This is the front face of the hood on a pipetting workstation, and a tablet leans on it. It tilts 6° back. Measure from the middle of its lower edge, up along the outer face.

Two side covers stand 187 mm apart. Each has a groove 3.4 mm wide and 3.5 mm deep, from 21.5 to 246.5 mm up, centred 4.5 mm behind the face. The roof's folded apron lies 6 mm behind the face, from 209 mm up to the roof's top at 268.5 mm, with M3 threads at x ±45, 220 mm up.

The tablet, 122 x 206 mm and 0.32 kg, must lie flat from 33 mm up. It stands in a separate ledge with M4 threads at x ±45, 20 mm up, facing the bezel. Behind, a moving carriage comes to 7.7 mm from the face, 132 mm up. Expect daily wiping with 70 % ethanol and 300 a year.

Space behind the face is short, so the bezel is a plain plate without ribs. At 6 mm thick it rests on the roof's apron and clears the carriage by 1.7 mm.

Tongues 3 mm thick and 220 mm long run along both sides at the back. They reach 3 mm into the covers' grooves with 0.2 mm of play on each face, and hold the lower part, where there is no apron to screw to. Two M3 screws hold the top. Their holes are countersunk because the tablet lies over them.

The ledge is screwed on from behind through two 4.5 mm holes, so those heads are out of sight. The tablet weighs only 0.32 x 9.81 = 3.1 N.

The plate is 186.2 mm wide, 0.4 mm short of each cover, and 268 mm high. Its upper and lower front edges are rounded to 5 mm. It is milled from ABS V0 and painted; 300 a year hardly pay for a mould.

The part in FreeCAD (millimetres):

```python
"""Bezel, lying flat with its outer face on top at z = 0; y runs up along that face from the middle of its lower edge."""

import FreeCAD as App
import Part
from FreeCAD import Vector

CLEARANCE = {3: 3.4, 4: 4.5, 5: 5.5, 6: 6.6}
SIDES = (-1, 1)
INSIDE = 187
BEZEL_L, BEZEL_T, BEZEL_R, TONGUE, TONGUE_L = 268, 6, 5, 3, 220
DOWN = Vector(0, 0, -1)
UP = Vector(0, 0, 1)

# standard, thread, length, direction of the screw, places of the heads
SCREWS = {
    "Bezel screw": ("ISO10642", 3, 10, DOWN, [Vector(s * 45, 220, 0) for s in SIDES]),
    "Ledge screw": ("ISO7380", 4, 12, UP, [Vector(s * 45, 20, -BEZEL_T) for s in SIDES]),
}


def clearance_holes(*names):
    """Through holes for these screws, countersunk where the head lies in the piece."""
    holes = []
    for name in names:
        standard, d, length, way, places = SCREWS[name]
        for place in places:
            holes.append(Part.makeCylinder(CLEARANCE[d] / 2, length, place, way))
            if standard == "ISO10642":
                holes.append(Part.makeCone(1.12 * d, 0, 1.12 * d, place, way))
    return holes


width = INSIDE - 0.8
bezel = Part.makeBox(width, BEZEL_L, BEZEL_T, Vector(-width / 2, 0, -BEZEL_T))

# the two ends of the top face
ends = [e for e in bezel.Edges if abs(e.CenterOfMass.z) < 0.01 and abs(e.CenterOfMass.x) < 0.01]
bezel = bezel.makeFillet(BEZEL_R, ends)

tongue_w = INSIDE + 2 * TONGUE
tongue = Part.makeBox(tongue_w, TONGUE_L, TONGUE, Vector(-tongue_w / 2, (BEZEL_L - TONGUE_L) / 2, -BEZEL_T))
bezel = bezel.fuse(tongue).removeSplitter()

bezel = bezel.cut(clearance_holes("Bezel screw", "Ledge screw"))

result = bezel
Part.show(result)
```
